We need the push button on top of a household robot's handle. The user presses it with a thumb, sometimes with wet hands.

It sits in a ring that is fitted from above after it. Depths are from the ring's top face, on the common axis:

- The ring's bore is 12.7 mm down to 3 mm, then 15 mm or slightly more down to 7 mm.
- A tactile switch stands below, with a plunger 3.5 mm across whose top is 8.2 mm down. It clicks at 3.5 N and moves 0.25 mm.

The button must lie flush, must not fall out when the robot is turned over, and must never hold the switch down. 50,000 a year.

The button only has to pass 3.5 N to the switch and stay in its ring, so moulded ABS is enough, and it takes a good visible surface.

The cap is 12.5 mm across, which leaves 0.1 mm all round in the ring. A flange 14.6 mm across catches under the ring's step. Its top lies 3.5 mm down and the step 3 mm down, so the button has 0.5 mm of free lift. Without that, a small error in height would clamp the button between ring and switch and hold the contact closed.

A central stem, 2.8 mm across at its tip, reaches down 8.2 mm to the plunger. The rest is hollow, with a 1.4 mm roof and a skirt of about 1.2 mm, to keep the top from sinking as it cools. A solid stem would defeat this: it would be 3 mm thick where it meets the roof, over twice the roof's thickness, and would leave a sink mark in the middle of the top. So the stem is a cross of two ribs, 0.8 mm thick at the roof, which is under 60% of the roof's thickness, and 0.6 mm at the tip, so that they draw from the mould. A 0.3 mm chamfer breaks the edge under the thumb.

CAD program (CadQuery, mm):

```python
"""Button. Its axis is z, and the ring's top face lies at z = 65 (CAP_TOP), so a depth d is at z = 65 - d."""

import cadquery as cq

CAP_TOP = 65
BUTTON_D = 12.5
RING_BORE = 15.2
BUTTON_FLANGE_Z = (60.3, 61.5)  # 0.5 free under the ring, so that the switch is never held down
SWITCH_H = 7
THIN_BOARD = 1.2
BUTTON_BOARD_Z = 48.6


def turned(*profile):
    """A profile of (radius, height) revolved about z."""
    return cq.Workplane("XZ").polyline(profile).close().revolve(360, (0, 0, 0), (0, 1, 0))


r, flange, tip = BUTTON_D / 2, RING_BORE / 2 - 0.3, BUTTON_BOARD_Z + THIN_BOARD + SWITCH_H
low, high = BUTTON_FLANGE_Z
roof = CAP_TOP - 1.4

# the stem is a cross of two ribs, too thin at the roof to sink the top
rib = [(-0.3, tip), (0.3, tip), (0.4, roof), (-0.4, roof)]
stem = (
    cq.Workplane("XZ").polyline(rib).close().extrude(2, both=True)
    .union(cq.Workplane("YZ").polyline(rib).close().extrude(2, both=True))
    .intersect(turned((0, tip), (1.4, tip), (1.5, roof), (0, roof)))
)
cap = turned((0, roof), (r - 1.3, roof), (r - 1.2, low), (flange, low),
             (flange, high), (r, high), (r, CAP_TOP - 0.3), (r - 0.3, CAP_TOP), (0, CAP_TOP))

result = cap.union(stem)
```
